This girder ties an indoor robot's bottom plate to its deck and carries the left running gear. Datum: floor between the drive wheels; x right, y rear, z up.

- Plate: underside z 47, M5 threads x −79, y −112, −52, 8, 68.
- Deck: underside z 200, M6 screws x −110, y −190, −106, −10, 106, 190.
- Pivot shaft: 19 mm, y 95.7, z 35.5; girder's outer face x −96.8.
- Castor: top z 100, trail 22 mm, M8 at x −108.25/−159.75, y −202.75/−141.25; posts above outer pair. Socket: M3, x −120/−140, y −174, z 104.
- Swing arm: rises forward 31° from the pivot, ±7°. Along it: spring spigot 14 mm at 108, M6 buffer at 141, both x −119, seated 80.5 above; 10 mm droop pin at 135; motor lead at 108, 6 below the arm's middle line.
- Skirts: backing at x −203.5, y ±144, z 100 front, 124 rear.

Loads: castor 370 N, spring 134 N. 3,000 yearly.

All these points lie on one side of the robot, so one bent plate can hold them in register. I laser-cut it from 4 mm S235, bend it, ream the shaft's hole and powder coat the rest. The clinch nuts' holes start only 2.2 mm (castor) and 4.9 mm (deck) from their bends, which would pull them oval, so I cut them small and drill them to 10.5 and 8.7 mm after bending.

The web stands at x −92.8 to −96.8. A foot turns inward under the bottom plate. The top flange turns outward under the deck, with holes for clinch nuts, because the deck's screws come from above. Two ledges turn outward at z 100 and 124, and their ears reach x −203.5 to back the skirts.

The front ledge is 80 mm long. Even without its posts and with the castor swivelled outward, 370 N × 59 mm on 80 × 4 mm gives 102 MPa in the ledge. Above it, the web's window leaves only 20 + 25 mm of plate up to the deck: 370 N × 61 mm on 45 × 4 mm gives about 188 MPa, still below 235 but with little to spare, so the posts must stay.

A tab bent parallel to the arm takes spring and buffer. Below it, a 12 mm arc slot stops the 10 mm pin at 7 degrees of droop, and a second arc lets the motor's lead swing. The web drops to a rounded lug round the shaft, 14 mm in radius.

The model, in build123d:

```python
"""Left girder."""

import math
from build123d import *

SIDES = (-1, 1)
CORNERS = [(sx, sy) for sy in SIDES for sx in SIDES]
LINK_X = -130
LINK_Y = -210
LINK_SCREWS = (42, 20)
CLEAR = {2.9: 3.4, 3: 3.4, 3.5: 4.2, 4: 4.5, 5: 5.5, 6: 6.6, 8: 9}  # ISO 273, medium
CLINCH = {3: (4.2, 6.3, 1.5), 4: (5.4, 7.9, 2), 6: (8.7, 11, 4), 8: (10.5, 12.7, 5.5)}  # self-clinching nuts: hole, across, high
CLINCH_HOLE = {d: size[0] for d, size in CLINCH.items()}
PLATE, PLATE_Z, DECK_Z = 4, 47, 200
CASTOR_X, CASTOR_Y = 134, 172  # as far out as they can swivel inside the skirts
CASTOR_HIGH = 100
CASTOR_HOLES = (51.5, 61.5)
GIRDER_X, GIRDER_MID, GIRDER_END, GIRDER_LIP, GIRDER_FOOT = 96.8, 120, 200, 120, 66  # outer face; half lengths below and above; reach of the flanges
GIRDER_SCREWS, GIRDER_FOOT_SCREWS = (110, (-190, -106, -10, 106, 190)), (79, (-112, -52, 8, 68))
LEDGE_Y, LEDGE_Z, LEDGE_X, LEDGE_EAR = [(132, 212), (132, GIRDER_END)], (CASTOR_HIGH, CASTOR_HIGH + 24), 172, (203.5, 24)
TYRE_D = 172
AXLE_Z = TYRE_D / 2
AXLE_FLATS = 14
NIP = 0.5
ARM, ARM_X, ARM_TILT, ARM_SWING = (38, 152, 25), 119, 31, 7  # width, length, height; degrees at rest and each way
ARM_AXLE = (108, AXLE_FLATS / 2 - NIP - ARM[2] / 2)
PIVOT_SEAT = 19
PIVOT_LUG = 14
PIVOT_HOLE = PIVOT_SEAT + 0.03
SPRING_AT = ARM_AXLE[0]
SPRING_TAB = ((90, 154), 134)
BUFFER_AT = 141
DROOP_AT = 135
DROOP_PIN = 10
SPRING_FITTED = 61
CUP_SEAT = 5
GUIDE = (2, 24, 14, 3.5)


def facing(axis, at):
    """A sketch plane square to x (drawn in y, z), y (drawn in x, z; its normal is -y) or z."""
    return {"x": Plane.YZ.offset(at), "y": Plane.XZ.offset(-at), "z": Plane.XY.offset(at)}[axis]


def block(xs, ys, zs):
    """A box between the given limits."""
    low, high = zip(*(sorted(limits) for limits in (xs, ys, zs)))
    return Solid.make_box(*(b - a for a, b in zip(low, high)), Plane(origin=low))


def span(us, vs, r=0):
    """A rectangle between the given limits, with corners of radius r."""
    (u0, u1), (v0, v1) = sorted(us), sorted(vs)
    face = Face.make_rect(u1 - u0, v1 - v0).moved(Pos((u0 + u1) / 2, (v0 + v1) / 2))
    return face.fillet_2d(r, face.vertices()) if r else face


def prism(plane, face, amount, taper=0):
    """The face, laid on the plane and extruded; a taper narrows it on the way."""
    way = plane.z_dir * math.copysign(1, amount)
    solid = Solid.extrude(plane * face, way * abs(amount))
    if taper:
        walls = [f for f in solid.faces() if abs(f.normal_at().dot(way)) < 0.5]
        solid = solid.draft(walls, Plane(origin=plane.origin, z_dir=way), taper)
    return solid


def pin(at, way, d, length, taper=0):
    """A cylinder from a point along a direction; a taper narrows it."""
    plane = Plane(origin=at, z_dir=way)
    if taper:
        return Solid.make_cone(d / 2, d / 2 - length * math.tan(math.radians(taper)), length, plane)
    return Solid.make_cylinder(d / 2, length, plane)


def polygon(*points):
    face = Face(Wire.make_polygon([(u, v, 0) for u, v in points]))
    return face if face.normal_at().Z > 0 else Face(Wire.make_polygon([(u, v, 0) for u, v in points[::-1]]))


def bent(points, t, r=None):
    """The section of a bent sheet of thickness t along its middle line, with inside radius r."""
    r = r or t
    line = [Vector(*p) for p in points]
    ways = [(b - a).normalized() for a, b in zip(line, line[1:])]
    left, right, radii = [], [], []
    for p, before, after in zip(line, [ways[0], *ways], [*ways, ways[-1]]):
        across = Vector(0, 0, 1).cross(before + after) * (t / 2 / (1 + before.dot(after)))
        left.append(p + across)
        right.append(p - across)
        if abs(turn := before.cross(after).Z) > 1e-6:
            radii += [(p + across, r if turn > 0 else r + t), (p - across, r + t if turn > 0 else r)]
    face = polygon(*[(p.X, p.Y) for p in left + right[::-1]])
    for corner, radius in radii:
        face = face.fillet_2d(radius, [face.vertices().sort_by_distance(corner)[0]])
    return face


def flange(axis, run, points, t, r=None):
    """A bent strip that runs along x or y between two limits."""
    return prism(facing(axis, min(run) if axis == "x" else max(run)), bent(points, t, r), abs(run[1] - run[0]))


def holes(axis, at, spots, d, depth=20):
    """Round holes square to a sheet that lies at that coordinate."""
    plane = facing(axis, at)
    return [pin(plane.from_local_coords((u, v, -depth / 2)), plane.z_dir, d, depth) for u, v in spots]


def grid(centre, size):
    """The four corners of a hole pattern."""
    return [(centre[0] + sx * size[0] / 2, centre[1] + sy * size[1] / 2) for sx, sy in CORNERS]


def pair(centre, size):
    """Two opposite corners of a hole pattern."""
    return grid(centre, size)[::3]


CASTORS = [(sx * CASTOR_X, sy * CASTOR_Y) for sx, sy in CORNERS]
FRONT_CASTOR_SPOTS, REAR_CASTOR_SPOTS = ([spot for at in ends for spot in grid(at, CASTOR_HOLES)] for ends in (CASTORS[:2], CASTORS[2:]))
POSTS, CASTOR_NUTS = ([(x, y) for x, y in FRONT_CASTOR_SPOTS if (abs(x) - CASTOR_X) * way > 0] for way in (1, -1))
GIRDER_SPOTS, GIRDER_FOOT_SPOTS = ([(side * x, y) for side in SIDES for y in ys] for x, ys in (GIRDER_SCREWS, GIRDER_FOOT_SCREWS))
SOCKET_SCREW_Y = 36  # behind the connector's mating face


def tilted(y, z, swing=0):
    """A point of a swing arm: how far ahead of its pivot and how far above it."""
    return tuple(Vector(y, z).rotate(Axis.Z, ARM_TILT + swing))[:2]


PIVOT_Y, PIVOT_Z = tilted(*ARM_AXLE)[0], AXLE_Z - tilted(*ARM_AXLE)[1]
ARM_PLACE = Pos(0, PIVOT_Y, PIVOT_Z) * Rot(0, 0, 180) * Rot(ARM_TILT, 0, 0)
SPRING_TOP = ARM[2] / 2 + CUP_SEAT + SPRING_FITTED + GUIDE[0]  # the underside of the girder's tab


def on_arm(y, z, swing=0):
    """A point of a swing arm, as y and z on the robot."""
    u, v = tilted(y, z, swing)
    return PIVOT_Y - u, PIVOT_Z + v


side = -1

t, mid, (tab, tab_x) = PLATE, GIRDER_X - PLATE / 2, SPRING_TAB
low, top = PLATE_Z + 2 * t, DECK_Z - 3 * t  # the web's edges, short of the bends
front, rear = (z + 3 * t for z in LEDGE_Z)
nose = LEDGE_Y[0][1]
with BuildPart(mode=Mode.PRIVATE) as part:
    with BuildSketch(facing("x", GIRDER_X - t)):
        add(polygon((GIRDER_MID, low), (GIRDER_MID, rear), (GIRDER_END, rear), (GIRDER_END, top), (-GIRDER_END, top),
                    (-GIRDER_END, front + 28), (-nose, front + t), (-nose, front), (-GIRDER_MID, front), (-GIRDER_MID, low)))
        with Locations((PIVOT_Y, PIVOT_Z)):
            Circle(PIVOT_LUG)
            Rectangle(2 * PIVOT_LUG, low + t - PIVOT_Z, align=(Align.CENTER, Align.MIN))
            Circle(PIVOT_HOLE / 2, mode=Mode.SUBTRACT)
        add(polygon(*[on_arm(y, z) for y, z in ((tab[0] - t, SPRING_TOP - 2 * t), (tab[1] + t, SPRING_TOP - 2 * t), (tab[1] + t, DECK_Z), (tab[0] - t, DECK_Z))]), mode=Mode.SUBTRACT)
        for at, wide, less in ((ARM_AXLE, 14, 0), ((DROOP_AT, 0), DROOP_PIN + 2, math.degrees(1 / DROOP_AT))):  # for the motor's lead, and for the pin that ends the droop
            SlotArc(Edge.make_three_point_arc(*[on_arm(*at, swing) for swing in (less - ARM_SWING, 0, ARM_SWING + 2)]), wide, mode=Mode.SUBTRACT)
        for ys, zs in (((-180, -125), (130, 176)), ((125, 180), (152, 176)), ((-100, -52), (72, 176))):
            add(span(ys, zs, 10), mode=Mode.SUBTRACT)
    extrude(amount=t)
    for run in ((-GIRDER_END, -2), (96, GIRDER_END)):
        add(flange("y", run, [(mid, top - t), (mid, DECK_Z - t / 2), (GIRDER_LIP, DECK_Z - t / 2)], t))
    add(flange("y", (-GIRDER_MID, math.floor(PIVOT_Y) - PIVOT_LUG - t), [(mid, low + t), (mid, PLATE_Z - t / 2), (GIRDER_FOOT, PLATE_Z - t / 2)], t))
    for way, ys, z in zip(SIDES, LEDGE_Y, LEDGE_Z):
        add(flange("y", [way * y for y in ys], [(mid, z + 4 * t), (mid, z + t / 2), (LEDGE_X, z + t / 2)], t))
        add(block((LEDGE_X, LEDGE_EAR[0]), (way * ys[0], way * (ys[0] + LEDGE_EAR[1])), (z, z + t)))
        if way == side:
            add(holes("z", z, pair((-LINK_X, -side * (LINK_Y + SOCKET_SCREW_Y)), (LINK_SCREWS[1], 0)), 3, 10), mode=Mode.SUBTRACT)
    add(ARM_PLACE * flange("y", tab, [(-mid, SPRING_TOP - 3 * t), (-mid, SPRING_TOP + t / 2), (-tab_x, SPRING_TOP + t / 2)], t))
    for y, d in ((SPRING_AT, GUIDE[2] + 0.3), (BUFFER_AT, CLEAR[6])):
        add([ARM_PLACE * hole for hole in holes("z", SPRING_TOP, [(-ARM_X, y)], d, 10)], mode=Mode.SUBTRACT)
    for z, spots, d in ((DECK_Z, GIRDER_SPOTS, CLINCH_HOLE[6]), (PLATE_Z, GIRDER_FOOT_SPOTS, CLEAR[5]), (CASTOR_HIGH, CASTOR_NUTS, CLINCH_HOLE[8]), (CASTOR_HIGH, POSTS, CLEAR[8])):
        add(holes("z", z, [(x, y) for x, y in spots if x > 0], d, 10), mode=Mode.SUBTRACT)

result = part.part if side > 0 else part.part.mirror(Plane.YZ)
```
